The front cap of a labelling mandrel closes its vacuum chamber and leads it into a mould's cavity. One per robot, 60 robots a year.

Datum: the front face of the mandrel's body, z forward.

- Body: 140 mm across, with a chamber of 100 mm bore. An O-ring of 2 mm cord lies in a groove round the chamber's mouth. On the axis, 17 mm behind the datum, starts an M8 thread 20 mm deep.
- A loose sleeve, bore 140.2, surrounds the body and ends 0.2 mm behind the datum, 160 mm across there. It is charged to 30 kV and must not slide off forward.
- Cavity: 169 mm bore, its floor 38 mm in front of the datum. Nothing hard may touch its polished wall.
- Vacuum in the chamber: 0.8 bar.

Beside a 30 kV sleeve and a polished cavity the cap should insulate and be softer than the mould. Acetal does both, and a round part like this is turned from rod, spigot first.

The spigot, 99.8 mm across and 3 long, centres the cap in the chamber. The face behind it presses on the O-ring. That face is 148 mm across, 3.9 mm more all round than the sleeve's bore, so it also keeps the sleeve from sliding off.

After a 12 mm neck comes the head, 166 mm across and 14 thick. It leaves 1.5 mm to the cavity all round, and a 3 mm chamfer helps it find the opening. The cap stands 26 mm out, 12 mm short of the cavity's floor.

One M8 x 50 screw holds it, with 19 mm in the body's thread. Its head is sunk in a 12 mm deep counterbore, 4 mm below the front, so no steel can meet the mould.

The model, in CadQuery:

```python
"""Mandrel tip."""

import cadquery as cq

LEAD = 0.5  # lead-in of bores, spigots and shaft ends
CLEAR = {3: 3.4, 4: 4.5, 5: 5.5, 6: 6.6, 8: 9, 10: 11}
SINK = {4: 8, 5: 10, 6: 11, 8: 14, 10: 18}
MANDREL_TIP_D = 166
MANDREL_BORE = 100
NECK_D, NECK_L, TIP_T, TIP_SPIGOT, TIP_SINK = 148, 12, 14, 3, 12
TIP_OUTSIDE = [(MANDREL_BORE / 2 - 0.1 - LEAD, -TIP_SPIGOT), (MANDREL_BORE / 2 - 0.1, LEAD - TIP_SPIGOT), (MANDREL_BORE / 2 - 0.1, 0), (NECK_D / 2, 0), (NECK_D / 2, NECK_L),
               (MANDREL_TIP_D / 2, NECK_L), (MANDREL_TIP_D / 2, NECK_L + TIP_T - 3), (MANDREL_TIP_D / 2 - 3, NECK_L + TIP_T)]

tip = (
    cq.Workplane("XZ")
    .polyline([(0, -TIP_SPIGOT), *TIP_OUTSIDE, (0, NECK_L + TIP_T)])
    .close()
    .revolve(360, (0, 0), (0, 1))
    .faces(">Z")
    .workplane(origin=(0, 0, 0))
    .cboreHole(CLEAR[8], SINK[8], TIP_SINK)
)

result = tip
```
